The sides of our cleaning robot's frame each have an upper and a lower rail, 20 mm square, with 65 mm between their facing sides. Near each end of the frame, centred 205 mm from it, they need an upright that joins them for good. It must lie flush with the rails inside and out.

Take 37 N m of bending in the plane of the frame's side, from the lower rail when the robot stands on its end wheels. At the low end a sheet up to 5 mm thick butts against the upright's downhill face, along the inner edge. The frame lies on arrays tilted by up to 50 degrees, gets wet all day, and is anodised after it is joined. Make 80 a year.

Flush faces and a 65 mm gap call for a 65 mm length of 20 x 20 x 1.5 tube, sawn square at both ends and welded all round. 6061-T6 matches a welded aluminium frame and is common stock.

Welding shuts both ends, so the tube needs a way to breathe during welding and to drain the anodising bath and wash water. Two 3 mm holes, one 12 mm from each end, do this, but for what lies below the lower one: up to 3 ml on a level array, and about 0.8 ml at 50 degrees. They are in one wall, which is turned downhill. As the frame leaves each anodising and rinsing tank, tip it with that wall lowest and rock it until the holes run dry, or acid stays in the tube. They lie on its centre line, so the sheet along the inner 5 mm doesn't cover them.

The holes are in a wall that bending loads. With one taken out, the section modulus falls from 637 to about 574 mm³, and 37 N m gives 64 MPa. Welded 6061 keeps a proof stress of about 105 MPa, so the 1.5 mm wall will do.

CAD program (CadQuery, mm):

```python
"""Strut."""

import cadquery as cq

TOP, BOTTOM = 165, 60
TUBE = 20
TUBE_WALL, TUBE_R = 1.5, 0.5
VENT_D, VENT_AT = 3, 12  # a tube that is welded shut breathes and drains here
UNDER, POST_FOOT = TOP - TUBE, BOTTOM + TUBE
POST = UNDER - POST_FOOT


def make_tube(length, vents=()):
    """Square tube along z; vents: where its bottom wall is drilled."""
    return (
        cq.Workplane("XY")
        .rect(TUBE, TUBE)
        .extrude(length)
        .edges("|Z")
        .fillet(TUBE_R)
        .faces(">Z")
        .workplane(origin=(0, 0, length))
        .rect(TUBE - 2 * TUBE_WALL, TUBE - 2 * TUBE_WALL)
        .cutThruAll()
        .copyWorkplane(cq.Workplane("XZ", origin=(0, -TUBE / 2, 0)))
        .pushPoints([(0, z) for z in vents])
        .hole(VENT_D, 2 * TUBE_WALL)
    )


result = make_tube(POST, (VENT_AT, POST - VENT_AT))
```
